Fitters identify a servo motor by its rating plate, often after years of oil mist and coolant.

- It lies on a painted steel barrel, 140 mm in diameter.
- Two grooved drive pins hold it, with 1.6 mm shanks 4 mm long and 2.8 mm heads. Their holes are 5 mm deep, 25° to each side of the top, on one circumference.
- That circumference is 19.5 mm from a joint in the barrel, which the plate may not cover.
- It carries type, serial number, voltage, current, torque, speed and tachometer constant.
- Hands and rags pass over it, so no edge or corner may catch.
- The barrel reaches 90 °C.

A flat plate on a 140 mm barrel would spring at its ends, so I roll it to the barrel's radius. Aluminium 5052-H32, 0.5 mm thick, rolls easily and does not rust where the paint is scratched. It also leaves 3.5 mm of each pin in the steel.

The pins set the length. At 25° to each side they need a little metal beyond them, so the plate spans 55°, or 67 mm round the barrel, with 3 mm from each hole's centre to the end. The width of 36 mm stops 1.5 mm short of the joint and gives the text its room.

Holes of 1.8 mm let the 1.6 mm shanks through and stay well covered by the heads. The corners have 5 mm radii. The blank is cut by laser, rolled, tumbled to take off the sharp edges, and painted.

Those steps alone would leave the plate blank, without any of its seven entries. So before it is fitted, a laser marks them through the paint to the bright metal, in letters 2.5 mm high, with the plate turned under the beam to stay in focus. Seven lines at a pitch of 4 mm take 26.5 mm of the 36 mm. In the same setting the laser marks a hot-surface sign 10 mm high beside them, because a barrel at 90 °C burns the hand that touches it. Between the pin heads lie 58 mm; the sign's triangle takes 12 mm, which leaves over 40 mm for each line. The marks take off paint alone, so they leave no edge to catch a rag, and the model has no shape for them.

The model, in CadQuery:

```python
"""Nameplate. Z is the barrel's axis and +Y its top; the pins lie at z = 0 and the joint at z = 19.5."""

import cadquery as cq

BODY_D = 140
PLATE_W, PLATE_ARC, PLATE_T, PLATE_CORNER = 36, 55, 0.5, 5
RIVET_ANGLE = 25
RIVET_HOLE = 1.8

# its entries and hot-surface sign are lasered through the paint, which isn't drawn
plate = (
    cq.Workplane("XZ")
    .moveTo(BODY_D / 2 + PLATE_T / 2, 0)
    .rect(PLATE_T, PLATE_W)
    .revolve(PLATE_ARC, (0, 0, 0), (0, 1, 0))
    .rotate((0, 0, 0), (0, 0, 1), 90 - PLATE_ARC / 2)
    .edges()
    .filter(lambda e: e.Length() < 2 * PLATE_T)
    .fillet(PLATE_CORNER)
)

rivet_hole = (
    cq.Workplane("XZ", origin=(0, BODY_D / 2, 0))
    .circle(RIVET_HOLE / 2)
    .extrude(2 * PLATE_T, both=True)
)
for side in (-1, 1):
    plate = plate.cut(rivet_hole.rotate((0, 0, 0), (0, 0, 1), side * RIVET_ANGLE))

result = plate
```
